The electronics that run a drone's pumps need a housing behind the nose cover, outdoors in sun and spray, to IP54. Datum is a point on the centre line of the vertical plate that carries it; the case stands in front.

Two 2.9 mm screws come through the plate 44 mm each side, 42 mm below the datum. Ten sockets with M10 threads face back through the plate: five 22 mm below, at 0, 22 and 44 mm each side, and five 8 mm below, at 11, 33 and 55 mm each side, except 33 mm left, where a push-in vent needs a 6.1 mm hole. They seal on the inside of a 2 mm wall, and the board lies on their backs, 10 mm further in. The board is 122 x 78 mm, with holes 33 mm each side at 28 mm below and 54 mm each side at 39 mm above.

The nose cover's rim is 148 mm wide, from 58 mm below to 55 mm above. Its screws are 80 mm each side, 8 mm below and 30 mm above. A 3 mm foam gasket is squeezed to 2 mm. The airframe begins 59 mm above. 20,000 a year.

I mould a shallow tray in ASA, which stands sunlight. It is 16 mm deep and follows the nose cover's outline.

The floor is 2 mm thick, as the sockets' seals need. Board posts rise 12 mm from its outside face, so the board lies on the sockets' backs and the screws don't bend it. Every hole in the floor is shut by a socket's seal or the vent, and the two mounting screws end in blind bosses. Water can therefore reach the inside only past the rim.

There the four cover screws sit in ears outside the seal. Each ear has a stop 2 mm high, so the 3 mm foam is squeezed by a third however hard the screws are driven. A lip stands 4 mm up inside the gasket, locates it and shields it from within.

The walls lean 1.5 degrees so that the case leaves the tool, which needs no slides.

CAD program (build123d, mm):

```python
"""Module case. z points forward, and z = 0 is the rim. Every hole of its floor is shut by a socket's seal or by the vent."""

import math
from build123d import *

DRAFT = 1.5
COVER_WALL = 2.0
PILOT_SMALL = 2.3
FOAM_GAP = 2
VENT_D = 6.1
MODULE = [(62, -58, 10), (74, -30, 16), (74, 40, 8), (63, 55, 6)]
CASE_DEPTH = 16
MODULE_EARS = [(x, y) for x in (-80, 80) for y in (-8, 30)]
CASE_SCREWS = [(-44, -42), (44, -42)]
SPRAY_BOARD_Y = 6
SPRAY_HOLES = [(-33, -34), (33, -34), (-54, 33), (54, 33)]
SPRAY_POST = 12
PANEL_PITCH = 22
PANEL_ROWS = (-22, -8)
PANEL_THREAD = 10
PANEL = {ref: (PANEL_PITCH * (k - (len(refs) - 1) / 2), y) for y, refs in zip(PANEL_ROWS, (("J2", "J3", "J1", "J4", "J5"), ("J8", "J7", "J10", "J6", "vent", "J9"))) for k, ref in enumerate(refs)}


def tan(degrees):
    return math.tan(math.radians(degrees))


def rect(x0, x1, y0, y1, r):
    return [(x0, y0, r), (x1, y0, r), (x1, y1, r), (x0, y1, r)]


def both_x(half):
    return [*half, *[(-p[0], *p[1:]) for p in half[::-1]]]


def outline(corners, z=0.0, insets=None, shrink=0.0):
    """The arcs and lines round counter-clockwise corners (x, y, radius), with each side moved in by its inset."""
    insets = insets or [0] * len(corners)
    points, arcs = [Vector(x, y, z) for x, y, _ in corners], []
    for k, point in enumerate(points):
        a, b = (point - points[k - 1]).normalized(), (points[(k + 1) % len(points)] - point).normalized()
        turn, left_a, left_b = a.cross(b).Z, Vector(-a.Y, a.X), Vector(-b.Y, b.X)
        r = max(corners[k][2] - shrink, 0.4) if turn > 0 else -max(corners[k][2] + shrink, 0.4)
        centre = point + (b * (insets[k - 1] + r) - a * (insets[k] + r)) / turn
        arcs.append([centre - way * r for way in (left_a, (left_a + left_b).normalized(), left_b)])
    return [edge for k, arc in enumerate(arcs) for edge in (Edge.make_line(arcs[k - 1][2], arc[0]), Edge.make_three_point_arc(*arc))]


def flank(a, b):
    """The plane, cone or ruled face between two like edges."""
    if a.geom_type == GeomType.LINE:
        return Face(Wire.make_polygon([a @ 0, a @ 1, b @ 1, b @ 0]))
    shift, start, end = b.arc_center - a.arc_center, a @ 0 - a.arc_center, a @ 1 - a.arc_center
    if math.hypot(shift.X, shift.Y) > 1e-6:
        return Face.make_surface_from_curves(a, b)
    return Face.revolve(Edge.make_line(a @ 0, b @ 0), start.get_angle(end), Axis(a.arc_center, start.cross(end)))


def slab(corners, z0, z1, inset=0.0, draft=DRAFT, edge=0.0):
    """An outline raised from z0 to z1, leaning in by the draft (one, or one a side), its far edge rounded."""
    drafts = draft if isinstance(draft, list) else [draft] * len(corners)
    near, leans = [inset / math.cos(math.radians(d)) for d in drafts], [abs(z1 - z0) * tan(d) for d in drafts]
    foot, top = outline(corners, z0, near, inset), outline(corners, z1, [a + b for a, b in zip(near, leans)], inset + min(leans))
    solid = Solid(Shell([Face(Wire(foot)), Face(Wire(top)), *map(flank, foot, top)])).fix()
    return solid.fillet(edge, solid.edges().filter_by_position(Axis.Z, z1 - 0.01, z1 + 0.01)) if edge > 0 else solid


def peg(x, y, z0, z1, d, draft=1.0):
    """A round post or core pin, d across at z0; it narrows toward z1 by the draft, or widens if that is negative."""
    at, length = Plane((x, y, z0), z_dir=(0, 0, z1 - z0)), abs(z1 - z0)
    return Solid.make_cone(d / 2, d / 2 - length * tan(draft), length, at) if draft else Solid.make_cylinder(d / 2, length, at)


def pilot(x, y, z0, z1, d=PILOT_SMALL):
    """The cored hole of a thread-forming screw, which enters at z0."""
    return peg(x, y, z0, z1, d + 0.1, 0.55)


def remove(*solids):
    add(list(solids), mode=Mode.SUBTRACT)


def module_ears(z0, z1):
    return [slab(rect(*sorted((x * 0.91, x * 1.07)), y - 5.5, y + 5.5, 4), z0, z1) for x, y in MODULE_EARS]


floor, posts = -CASE_DEPTH, [(x, y + SPRAY_BOARD_Y) for x, y in SPRAY_HOLES]
inside = [*[peg(x, y, floor + SPRAY_POST, floor, 6, -1) for x, y in posts], *[peg(x, y, floor + 10.5, floor, 6.4, -1) for x, y in CASE_SCREWS]]
with BuildPart() as case:
    add([slab(both_x(MODULE), 0, floor, edge=3), *module_ears(0, -3), *[peg(x, y, 0, z, 6.6) for x, y in MODULE_EARS for z in (-8, FOAM_GAP)]])
    add(slab(both_x(MODULE), 0, FOAM_GAP + 2, 2.2))  # lip inside the gasket and the cover
    remove(slab(both_x(MODULE), FOAM_GAP + 2, floor + COVER_WALL, 3.5, edge=1).cut(*inside))
    remove(*[peg(*spot, floor + COVER_WALL, floor, VENT_D if ref == "vent" else PANEL_THREAD + 0.4) for ref, spot in PANEL.items()])
    remove(*[pilot(x, y, floor + SPRAY_POST, floor + 3) for x, y in posts])
    remove(*[pilot(x, y, FOAM_GAP, -9) for x, y in MODULE_EARS], *[pilot(x, y, floor, floor + 8.5) for x, y in CASE_SCREWS])

result = case.part
```
